Inside a round robot body, this part carries a computer and steadies the top of the body's shell. From the body's axis: the mast, 80 mm wide and 40 mm deep with 2 mm chamfers at its corners, is centred 70 mm behind; brackets on it offer M5 threads 57 mm to each side, 46 and 94 mm behind. The shell's inner radius is 143 mm. Its inward flange, 128 mm in radius inside, lies on top of this part and has four M4 clearance holes at a radius of 135 mm, 45° and 145° from the front on both sides. The computer sits on a removable plate centred 14 mm right and 44 mm ahead. Under that plate hang an 80 mm square fan, 29 mm deep, and four screw heads, 5.7 mm in diameter, on a 90 × 95 mm pattern; its M4 screws are 66 mm to each side. Cables climb both flanks, 30 to 70 mm behind the axis. The load is about 1 kg. Twelve a year.

A kilogram on four bracket screws asks little, so a flat disc of 2 mm aluminium is enough, and one laser-cut blank holds every feature. Its radius is 141 mm, which puts metal under the shell's flange screws.

The main opening does two jobs. At 96.5 × 101.5 mm it lets the fan hang through, and it fits round the computer's four screw heads, which span 95.7 × 100.7 mm. With 0.4 mm on each side, the removable plate finds its place before its own screws go in.

Two millimetres is too thin to tap, so clinched M4 nuts take the two plate screws and the four shell screws. The shell's four sit at a radius of 134 mm, 7 mm from the rim. At the flange's 135 mm their centres would lie only 6 mm from it, and an M4 clinch nut needs about 7 mm, or the edge bulges and the nut grips less. A larger disc would foul the rounded corner under the flange. So the shell's designer is asked to move the flange's four holes in by 1 mm, to 134 mm; their 7.6 mm screw heads then still lie 2.2 mm inside the flange's edge. This must be agreed before the part is made: an M4 screw has only 0.25 mm of play to each side in a 4.5 mm hole, so through a flange drilled at 135 mm the screws would miss their nuts. A cut-out fits the mast with 0.3 mm all round. Notches 40 mm wide, open to the rim, let cables be laid in from the side.

The part in FreeCAD (millimetres):

```python
"""Computer shelf. Its upper face is z = 0 and the body's axis is x = y = 0; the front is -y and the robot's left is +x."""

import math

import FreeCAD as App
import Part
from FreeCAD import Vector

BODY_SCREWS = (134, (45, 145, 215, 315))  # 7 mm from the rim, for the clinch nuts; the shell's flange must match
MAST_W = 80
MAST_D = 40
MAST_Y = 70
GUSSET_THREADS = [(17, -24), (17, 24)]
GUSSET_SCREWS = [(side * (MAST_W / 2 + x), MAST_Y + y) for side in (1, -1) for x, y in GUSSET_THREADS]
SHELF_R, SHELF_T, CABLE_NOTCH, NOTCH_AT = 141, 2, (100, 40, 8), (127, 50)
COMPUTER_AT = (-14, -44)
CARRIER_SCREWS = [(-66, 0), (66, 0)]
CARRIER_WELL = (96.5, 101.5, 3)
CLEAR = {3: 3.4, 4: 4.5, 5: 5.5, 6: 6.6, 8: 9}
CLINCH = {3: (4.2, 6.3, 1.5), 4: (5.4, 7.9, 2), 5: (6.4, 8.7, 2)}  # shank, body, height


def sin(angle):
    return math.sin(math.radians(angle))


def cos(angle):
    return math.cos(math.radians(angle))


def polar(radius, azimuth):
    return radius * sin(azimuth), -radius * cos(azimuth)


def ring_of(radius, azimuths):
    return [polar(radius, a) for a in azimuths]


def moved(points, at):
    return [(at[0] + x, at[1] + y) for x, y in points]


def pierce(plate, points, diameter):
    """Holes in a plate."""
    return plate.cut([Part.makeCylinder(diameter / 2, SHELF_T + 2, Vector(x, y, -SHELF_T - 1)) for x, y in points])


def rounded_cutter(width, depth, radius, at):
    """A block with rounded upright edges, centred on a point and longer than the shelf is thick."""
    x, y = at
    box = Part.makeBox(width, depth, SHELF_T + 2, Vector(x - width / 2, y - depth / 2, -SHELF_T - 1))
    return box.makeFillet(radius, [e for e in box.Edges if e.BoundBox.ZLength > 1])


def shelf_blank():
    x, y = NOTCH_AT
    blank = Part.makeCylinder(SHELF_R, SHELF_T, Vector(0, 0, -SHELF_T))
    blank.rotate(Vector(0, 0, 0), Vector(0, 0, 1), 20)  # the rim's seam falls in a cable notch
    blank = blank.cut([
        rounded_cutter(MAST_W + 0.6, MAST_D + 0.6, 2, (0, MAST_Y)),
        rounded_cutter(*CABLE_NOTCH, (-x, y)),
        rounded_cutter(*CABLE_NOTCH, (x, y)),
    ])
    return pierce(blank, GUSSET_SCREWS, CLEAR[5])


part = shelf_blank()
# the fan hangs in it, and the computer's screw heads locate the carrier
part = part.cut(rounded_cutter(*CARRIER_WELL, COMPUTER_AT))
part = pierce(part, moved(CARRIER_SCREWS, COMPUTER_AT) + ring_of(*BODY_SCREWS), CLINCH[4][0])

result = part
Part.show(result)
```
